On a crankshaft welding machine the torch hangs from a pivot and leans on the column behind it through an M8 screw, whose setting tilts the torch. Needed: the holder for this screw, 25 a year, fixed to the flat back of the torch's steel saddle. Taking the saddle's lower edge as datum, the screw's axis is horizontal and 17 mm below it; the column's face is 50 mm behind the saddle's back. Two knurled nuts, 30 mm across and 6 thick, grip the holder from both sides, one of them under the saddle, and move the screw by 13 mm in all. The torch's own weight presses on the screw with about 70 N, and a knock on the torch can bring 370 N.

Two nuts that grip a flat plate can both set and lock the screw, so the holder needs no thread. I make it as a plain plate of 8 mm S235, cut by laser, 30 mm wide like the nuts and 52 high, with corners of 3 mm.

Its hole is drilled to 8.4, so the screw slides through while the nuts move it. It lies 12 mm from the lower end. Above it the plate continues for 40 mm, of which 23 overlap the saddle and are welded to it, but not along the saddle's lower edge, where a 3 mm bead would foul the front nut. The front nut, with its 15 mm radius, then turns 2 mm clear of the saddle's underside.

A knock of 370 N acts 17 mm below the saddle's edge and makes 6.3 N m. Across 30 × 8 mm that is about 20 MPa, so the setting will not bend away.

The part in CadQuery (millimetres):

```python
"""Tilt lug. The origin is on the screw's axis, in the plane of the saddle's back; y points up, with the saddle's lower edge at y = 17, and z points to the column."""

import cadquery as cq

TILT_SCREW = (8, 50)
TILT_LUG = (30, 12, 40, 8)

width, below, above, thick = TILT_LUG
lug = (
    cq.Workplane("XY")
    .center(0, (above - below) / 2)
    .rect(width, below + above)
    .extrude(thick)
    .edges("|Z")
    .fillet(3)
    .cut(cq.Workplane("XY").circle((TILT_SCREW[0] + 0.4) / 2).extrude(thick))
)

result = lug
```
